This screw moves nuts, sprinkles and crumbs out of a vending machine's topping bin, at three to a machine and 900 a year. It is driven by a hub 15.9 mm across and 22 mm long; measured forward from the hub's front face, a trough of 16.5 mm inside radius runs to 189 mm, and a delivery tube of 24 mm bore follows, ending at 305 mm. A gear motor turns it at 60 rpm with 0.8 N m, or 2 N m when stalled, and it must not crush the toppings or trap old ones where washing can't reach.

I wind it from one wire, without a core. Brittle toppings then have room in the middle to give way, and the only corner between shaft and blade is where the wire lies on the hub; that one needs a brush and hot water at each wash.

The wire is 3 mm on a mean radius of 9.5 mm, so the coil is 22 mm across and, when centred, clears the delivery tube by 1 mm all round. It won't stay centred: held at the hub only, its free 285 mm would hang about 6 mm at the tip under their own weight, so it runs on the tube's floor. A tip cut square would trail in forward drive, and only a burr would scratch the plastic tube; driven backward it would lead, dig in and shave plastic into the toppings. So I melt the tip under argon to a smooth ball 3.4 mm across, which has no edge to rub and, when centred, clears the tube by 12 − 9.5 − 1.7 = 0.8 mm. The heat softens the wire only at its free end, which carries no torque. The motor must still never be reversed, for that would pack the toppings against the back of the bin. The coil's inside is 16 mm, which slips over the 15.9 mm hub for brazing. Fifteen turns at 20 mm pitch make 300 mm: 15 mm lie on the hub, and the tip stops 20 mm short of the tube's mouth, so a few crumbs rest there when it halts. A full tube would move 452 mm² × 20 mm = 9 cm³ a turn; the true dose has to be tested.

Torque bends the wire: 32 × 800 / (π × 27) = 302 MPa at 0.8 N m, which hard-drawn 304 stands. Welding softens it to a yield of about 210 MPa, too little where the coil comes free of the hub. A weld at the wire's rear end only would leave a gap of (16 − 15.9) / 2 = 0.05 mm along the rest of its three quarters of a turn on the hub, where fat and nut dust lodge and no brush reaches. So the wire must be silver-brazed to the hub instead, along all 15 mm, with a cadmium-free filler that fills the gap; a short heat of about 650 °C leaves hard-drawn wire with a yield well above 302 MPa. The model still has only the coil and its ball, without the hub or the braze. A stall at 2 N m would give 750 MPa and could bend it for good, so the motor's current must be limited.

The model, in CadQuery:

```python
"""Auger. The tip lies at z = 0 and z runs back toward the motor; the hub's front face is at z = 285."""

import cadquery as cq


def coil(wire, radius, pitch, turns):
    """A right-handed coil of round wire about z, beginning on the x axis."""
    path = cq.Wire.makeHelix(pitch, pitch * turns, radius)
    return (
        cq.Workplane("ZX", origin=(radius, 0, 0))
        .circle(wire / 2)
        .sweep(path, isFrenet=True)
    )


AUGER_WIRE, AUGER_R, AUGER_PITCH, AUGER_TURNS = 3, 9.5, 20, 15
AUGER_BALL = 3.4  # the tip is melted to a ball, so that no edge rubs on the plastic tube

ball = cq.Workplane("XY", origin=(AUGER_R, 0, 0)).sphere(AUGER_BALL / 2)
auger = coil(AUGER_WIRE, AUGER_R, AUGER_PITCH, AUGER_TURNS).union(ball)

result = auger
```
